A levelling valve feeds or vents the air pistons under a laboratory table. One body must suit its left, right and rear positions. Heights are from the underside.

- Mounting: a 10 mm thick fork with a 31 mm slot rests on the body at 21 mm. A 2 mm clip and a 5 mm M30 × 1.5 nut follow.
- Above: an M24 × 1 bonnet, 7 mm long, with a 22 × 1.5 mm O-ring. It guides a plunger with a 3 mm tip, whose spring stands at 20 mm.
- Below: an M14 × 1 cap, 6 mm long, with a 12 × 1.5 mm O-ring. A poppet with a 5.8 mm rubber disc closes upward at 17 mm.
- M5 fittings with 10 mm washers: supply at the back, outlet left, right or back.
- At the rear position a beam stands 31 mm behind the axis, and elbows project 10.3 mm.
- Dry air or nitrogen, 5.5 bar.
- 900 a year.

Two chambers meet at a 3 mm web, and a 4 mm hole through it is the inlet seat. The plunger's 3 mm tip passes through with room for air. Supply pressure holds the poppet shut with 0.55 · π/4 · 4² = 6.9 N. A 6 mm seat would more than double that force.

The neck is 30 mm for the fork, and ends at 38 mm, level with the nut. Below it the body widens to 41 mm. The outlet ports are drilled in at the supply chamber's height but stop short of it, and 2.5 mm risers lead from them to the upper chamber.

Outlets at left, right and back let one body serve all positions; unused ports are plugged. The back is cut flat 17 mm from the axis. That leaves 14 mm to the beam for the elbows, and lets two fittings sit side by side.

Brass C360 cuts cleanly in fine threads and needs no coating. The body is turned, then the flat and ports are milled.

CAD program (build123d, mm):

```python
"""Valve body."""

from build123d import *

EDGE = 0.5
WELL_THREAD = 22
FINE_PITCH = 1
RELIEF_W, RELIEF_DEPTH = 2, 0.8  # thread reliefs
GLAND = 1.2
LEAD_IN = 0.3
BODY_D = 41
BODY_H = 21
NECK_D = 30
NECK_TOP = 38
PORT_Z, PORT_FACE, SPOT_D = 11, 19.5, 12
BACK_FLAT, BACK_PORT_X, PORT_TAP_DEPTH, PORT_DEPTH, SUPPLY_DUCT = 17, 6, 7, 10, 16
DUCT_D, RISERS = 2.5, [(-9.5, 0), (9.5, 0), (-BACK_PORT_X, 7.5)]  # from the outlet chamber down to the outlet ports
INLET_THREAD, SEAT_Z, SEAT_D, OUTLET_Z = 14, 17, 4, 20
BONNET_THREAD = 24
BODY_TAP_DEPTH = 8
CAP_GLAND, BONNET_GLAND, INLET_GLAND = (d + 2 * (GLAND - RELIEF_DEPTH) for d in (WELL_THREAD, BONNET_THREAD, INLET_THREAD))
PORT = 5
PORT_CORE = 4.2
UP = (Align.CENTER, Align.CENTER, Align.MIN)
DOWN = (Align.CENTER, Align.CENTER, Align.MAX)


def rims(part, d, *heights):
    """The circular edges of diameter d at these heights."""
    return [e for e in part.edges().filter_by(GeomType.CIRCLE)
            if abs(2 * e.radius - d) < 0.01 and any(abs(e.arc_center.Z - z) < 0.01 for z in heights)]


def facing(at, out, x=None):
    return Plane(at, x_dir=x, z_dir=out).location


VALVE_PORTS = {  # mouth and outward axis; "supply" and "front" open below the seat, the others above it
    "supply": ((BACK_PORT_X, BACK_FLAT, PORT_Z), (0, 1, 0)),
    "back": ((-BACK_PORT_X, BACK_FLAT, PORT_Z), (0, 1, 0)),
    "front": ((0, -PORT_FACE, PORT_Z), (0, -1, 0)),
    "left": ((-PORT_FACE, 0, PORT_Z), (-1, 0, 0)),
    "right": ((PORT_FACE, 0, PORT_Z), (1, 0, 0)),
}

with BuildPart() as body:
    Cylinder(BODY_D / 2, BODY_H, align=UP)
    Cylinder(NECK_D / 2, NECK_TOP, align=UP)
    chamfer(rims(body, BODY_D, 0, BODY_H) + rims(body, NECK_D, NECK_TOP), EDGE)
    Hole(SEAT_D / 2)
    with Locations((0, 0, NECK_TOP)):  # outlet chamber
        CounterBoreHole((BONNET_THREAD - FINE_PITCH) / 2, BONNET_THREAD / 2, BODY_TAP_DEPTH, NECK_TOP - OUTLET_Z)
        Hole(BONNET_GLAND / 2, RELIEF_W)
    with Locations(facing((0, 0, 0), (0, 0, -1))):  # supply chamber
        CounterBoreHole((INLET_THREAD - FINE_PITCH) / 2, INLET_THREAD / 2, BODY_TAP_DEPTH, SEAT_Z)
        Hole(INLET_GLAND / 2, RELIEF_W)
    chamfer(rims(body, BONNET_GLAND, NECK_TOP) + rims(body, INLET_GLAND, 0), LEAD_IN)
    with Locations((0, BACK_FLAT, 0)):
        Box(BODY_D, BODY_D, BODY_H, align=(Align.CENTER, Align.MIN, Align.MIN), mode=Mode.SUBTRACT)
    for name, (at, out) in VALVE_PORTS.items():
        with Locations(facing(at, out)):
            Cylinder(SPOT_D / 2, 2, align=UP, mode=Mode.SUBTRACT)
            Hole(PORT / 2, PORT_TAP_DEPTH)
            Hole(PORT_CORE / 2, PORT_DEPTH)
            with Locations((0, 0, -PORT_DEPTH)):
                Cone(0, PORT_CORE / 2, 0.3 * PORT_CORE, align=DOWN, mode=Mode.SUBTRACT)
            if name in ("supply", "front"):
                Hole(DUCT_D / 2, SUPPLY_DUCT)
    with Locations(*[(x, y, PORT_Z) for x, y in RISERS]):
        Cylinder(DUCT_D / 2, OUTLET_Z - PORT_Z, align=UP, mode=Mode.SUBTRACT)

result = body.part
```
